- Outlet of a small coolant pan under a grinding wheel; it leads the coolant into a hose. Ten a year.
- Datum: underside of the pan's floor, on the outlet's axis. The pan is 1.5 mm stainless sheet.
- The pan lies on a 15 mm steel bed. The outlet passes down through a slot 36 mm wide that is open to the front, and the pan is drawn forward with outlet and hose attached.
- The hose has a 2 mm wall and is pushed on from below.
- Flow: 6 l/min by gravity, with grinding grit.
- The joint to the pan must stay watertight.

A plain length of 304 tube does this: 28 mm outside, 25 mm bore, sawn to 35 mm.

- **Diameter:** with its 2 mm wall the hose measures 32 mm outside, so it slides out through the 36 mm slot with 2 mm on each side.
- **Bore:** 6 l/min is 100,000 mm³/s. Over 491 mm² that is 0.2 m/s, slow enough to drain by gravity.
- **Length:** 15 mm is lost in the bed, which leaves 20 mm below it for the hose.
- **Wall:** at 1.5 mm it matches the pan's sheet, so both edges melt alike when the tube is TIG-welded round the outlet.

It has no barb, as the hose carries no pressure.

The model, in build123d:

```python
"""Pan stub."""

from build123d import *

PAN_STUB = (28, 25)
STUB_L = 35


def frame(at, z, x=None):
    """A place at a point, with its z axis (and x axis) along the given ways."""
    return Plane(origin=at, z_dir=z, x_dir=x).location


CUT = Mode.SUBTRACT


def span(s):
    return sorted(s) if isinstance(s, (tuple, list)) else (-s / 2, s / 2)


def point(axis, at, along):
    return {"X": (along, *at), "Y": (at[0], along, at[1]), "Z": (*at, along)}[axis]


def boss(axis, d, along, at=((0, 0),), mode=Mode.ADD):
    a, b = span(along)
    with Locations(*(frame(point(axis, p, (a + b) / 2), point(axis, (0, 0), 1)) for p in at)):
        Cylinder(d / 2, b - a, mode=mode)


def holes(axis, d, along, at=((0, 0),)):
    boss(axis, d, along, at, CUT)


def stub(outside, bore):
    with BuildPart() as tube:
        boss("Z", outside, (-STUB_L, 0))
        holes("Z", bore, (-STUB_L, 0))
    return tube.part


result = stub(*PAN_STUB)
```
